Two of these keep the piston of an electric cylinder from turning while it slides at 500 mm/s in an anodised aluminium barrel that can reach 65 °C. With distances taken from the cylinder's axis, each stands in a piston pocket of 9.93 by 13.05 mm with 2.5 mm corner radii, floor at 16.5 mm and an M2.5 thread in its centre, and runs in a barrel way 10 mm wide whose floor lies at 22.5 mm. The peak torque of 0.96 N m puts about 23 N on each flank, the rod may turn by no more than 1 degree in all, and the yearly number is 1,600.

Acetal slides on anodised aluminium without scoring it, and 23 N is a light load for it. At 1,600 a year the keys are milled from strip, with both flanks cut in one set-up so that they are parallel.

The width is the compromise. Acetal swells more than aluminium when warm, so the key is 9.88 mm wide and keeps 0.12 mm of play in the way. With the pocket's 0.05 mm added, the rod turns 0.17 / 21.5 rad, or 0.45 degrees.

The height of 5.5 mm brings the top to 22 mm from the axis, 0.5 mm short of the way's floor, so only the flanks touch. The top edges have a 0.5 mm chamfer.

A 5.5 mm counterbore sinks the M2.5 screw's head 1 mm below the top and leaves 2 mm of acetal under it.

CAD program (CadQuery, mm):

```python
"""Guide key. Its foot lies on z = 0, the pocket's floor, 16.5 from the cylinder's axis; z points outward and y along the cylinder."""

import cadquery as cq

LEAD_IN = 0.5
CLEARANCE = {2.5: 2.9, 3: 3.4, 4: 4.5, 5: 5.5}
WAY_W = 10
WAY_PLAY = 0.12  # of the keys in their ways, with room for the acetal to grow when warm
KEY_W = WAY_W - WAY_PLAY
KEY_L = 13
KEY_H = 5.5
KEY_R = 2.5
KEY_THREAD = 2.5
KEY_BORE_D = 5.5
KEY_WEB = 2

key = (
    cq.Workplane("XY")
    .box(KEY_W, KEY_L, KEY_H, centered=(True, True, False))
    .edges("|Z")
    .fillet(KEY_R)
    .faces(">Z")
    .edges()
    .chamfer(LEAD_IN)
    .faces(">Z")
    .workplane(origin=(0, 0, KEY_H))
    .cboreHole(CLEARANCE[KEY_THREAD], KEY_BORE_D, KEY_H - KEY_WEB)
)

result = key
```
